- Joins the turning end face of a robot module to its drive, through a thin ball bearing. Datum: the bearing's rear face, z = 0, forward positive.
- Bearing: 44.45 mm bore, 4.76 mm wide. At its face the inner ring ends at 47.3 mm diameter, and the outer ring starts at 51.3 mm.
- Faceplate: seats at z = 10.81 on a 44.5 mm pilot, with a 32.4 mm opening that must stay clear. Six M2 x 8 countersunk screws on a 38.1 mm circle pass 1.8 mm of metal.
- Belt pulley behind: a spigot 41.95 mm across and 0.6 mm high, and three M2 screws on the same circle, reaching up to 4.5 mm in.
- The hub must keep the faceplate from being pulled off: 30 N on one side.
- Torque up to 0.58 N m. Indoors.
- 200 a year.

The hub is a ring between a 44.45 mm bearing and a 32.4 mm opening, so its wall is 6 mm. Screws on a 38.1 mm circle run near the middle of that wall. The torque puts 0.58/0.019/3 = 10 N on each of the three rear screws, which acetal threads can carry. I turn it from acetal rod in two chuckings.

A flange behind the bearing, 47.4 mm across and 1 mm thick, holds it against a pull. It bears on the inner ring and stays well clear of the outer one. A recess in the rear face, 42 mm across and 0.6 mm deep, centres the pulley.

The hub is 11.8 mm long. The front threads are 6.8 mm deep and the rear ones 4.6 mm, and with their drill points they would meet. I turn the rear three by 30 degrees, so that they fall between the front six. The front edge has a 0.3 mm chamfer to enter the bearing.

CAD program (build123d, mm):

```python
"""Hub. Here z = 0 is its own rear face, 1 mm behind the bearing's rear face; forward is positive."""

import math
from build123d import *

END = 60.4  # from the module's hinge to the front of the plate that holds the bearing
FRAME_T = 6.35
FRAME_X = END - FRAME_T
FACE_T = 4.76
FACE_GAP = 1.5
FACE_X = END + FACE_GAP
BORE = 32.4  # hub bore
EDGE = 0.3  # edge breaks and lead-ins
PITCH = {1.6: 0.35, 2: 0.4, 2.5: 0.45, 3: 0.5, 5: 0.8}
SHORT_THREAD = 4.6
HUB_THREAD = 6.8


def ring_of(radius, count, start=0):
    return [(radius * math.cos(math.radians(start + 360 * k / count)), radius * math.sin(math.radians(start + 360 * k / count))) for k in range(count)]


HUB_BEARING = (44.45, 53.975, 4.76, 0, 0)
HUB_D = HUB_BEARING[0]
HUB_SCREW_R = 19.05
HUB_SCREWS, WHEEL_SCREWS = ring_of(HUB_SCREW_R, 6, 90), ring_of(HUB_SCREW_R, 3)
FACE_SKIN = 1.8  # the faceplate at its bore
HUB_END = FACE_X + FACE_T - FACE_SKIN
HUB_FLANGE_D = 47.4
HUB_FLANGE_T = 1
SPIGOT_D = 42
SPIGOT_L = 0.6
HUB_X, RECESS_DEPTH = FRAME_X - HUB_FLANGE_T, SPIGOT_L  # the pulley's spigot bottoms, so that the rear screws clamp through solid
DOWN = (Align.CENTER, Align.CENTER, Align.MAX)


def level(z):
    return Plane.XY.offset(z)


def under(z):
    """A face that looks down. Its y runs against the piece's."""
    return Plane((0, 0, z), (1, 0, 0), (0, 0, -1))


def drill(face, points, d, depth, sink=0):
    """Holes from a face inward, with a 90 degree countersink."""
    with Locations(face), Locations(*points):
        Cylinder(d / 2, depth, align=DOWN, mode=Mode.SUBTRACT)
        if sink:
            Cone(d / 2, sink / 2, (sink - d) / 2, align=DOWN, mode=Mode.SUBTRACT)


def core_depth(d, depth):
    return depth + 1.75 * PITCH[d]


def blind_thread(face, points, d, depth):
    drill(face, points, d - PITCH[d], core_depth(d, depth))
    drill(face, points, d, depth)


def section(points):
    """Half a turned section from (diameter, z) points."""
    with BuildSketch(Plane.XZ) as half:
        with BuildLine():
            Polyline(*[(d / 2, z) for d, z in points], close=True)
        make_face()
    return half.sketch


HUB_L = HUB_END - HUB_X
HUB = [(BORE, RECESS_DEPTH), (SPIGOT_D, RECESS_DEPTH), (SPIGOT_D, 0), (HUB_FLANGE_D, 0), (HUB_FLANGE_D, HUB_FLANGE_T), (HUB_D, HUB_FLANGE_T),
       (HUB_D, HUB_L - EDGE), (HUB_D - 2 * EDGE, HUB_L), (BORE, HUB_L)]

with BuildPart() as hub:
    revolve(section(HUB), Axis.Z)
    blind_thread(level(HUB_L), HUB_SCREWS, 2, HUB_THREAD)
    blind_thread(under(RECESS_DEPTH), WHEEL_SCREWS, 2, SHORT_THREAD)

result = hub.part
```
